Please design the barrel tube of a hydraulic cylinder. It is clamped between two end blocks whose facing surfaces are 174.6 mm apart. Each block has a face groove 4.4 mm deep with an outer wall of 46 mm diameter, and the tube bottoms in both.

Inside each groove an O-ring sits on a spigot. It measures 38.9 mm over the ring before fitting and lies 2.0 to 3.8 mm from the tube's end. It must seal against the tube's bore and not be cut as the tube goes on.

A piston with iron rings runs in the bore, which is 38.1 mm. Four tie rods outside leave a clear circle of 49 mm. They clamp the tube with 51 kN, and the oil reaches 207 bar. We build 200 a year.

Drawn S355 tube, 47.6 mm outside, passes between the tie rods with 0.7 mm to spare. It is too large for the 46 mm grooves, so each end is turned to a 45.95 mm neck, which leaves 0.05 mm of play. The overall length is 183.4 mm, enough to bottom in both grooves.

Drawn tube has an uneven wall. Each neck is therefore cut in the same chucking as its half of the bore, so the piston runs true to the end blocks. Honing then finishes the bore for the rings.

A 20° lead-in opens each mouth to 39.3 mm, wider than the O-ring, and ends 1.65 mm in, before the ring's place.

The neck is the weakest section. Its hoop stress is 112 MPa and the clamp adds 99 MPa of compression (51.4 kN/518 mm²). Together they make 211 MPa against a yield of 355 MPa.

CAD program (OpenSCAD, mm):

```openscad
// Tube.

$fn = 96;

INCH = 25.4;
LEAD = 0.5;  // chamfer on the outer edge of each neck
BORE = 1.5 * INCH;
STROKE = 5.5 * INCH;
CAP_L = 1.5 * INCH;
TUBE_D = 15 / 8 * INCH;
TUBE_SEAT_D = 46;  // outer wall of the face grooves
TUBE_PLAY = 0.05;
TUBE_SEAT_DEPTH = 4.4;
TUBE_NECK = 6.4;  // turned length that stays in view
TUBE_LEAD = [0.6, 1.65];  // radial, axial: 20 degrees, with a mouth wider than the O-ring on its spigot
PISTON_L = 11 / 8 * INCH;
HEAD_X = CAP_L + PISTON_L + STROKE;
TUBE_L = HEAD_X - CAP_L + 2 * TUBE_SEAT_DEPTH;

bore = BORE / 2;
neck = (TUBE_SEAT_D - TUBE_PLAY) / 2;
outer = TUBE_D / 2;
step = TUBE_SEAT_DEPTH + TUBE_NECK;

// (radius, height)
end = [
    [bore, TUBE_LEAD[1]],
    [bore + TUBE_LEAD[0], 0],
    [neck - LEAD, 0],
    [neck, LEAD],
    [neck, step],
    [outer, step + outer - neck]
];

module tube() {
    rotate_extrude()
        polygon(concat(
            end,
            [for (i = [len(end) - 1 : -1 : 0]) [end[i][0], TUBE_L - end[i][1]]]
        ));
}

tube();
```
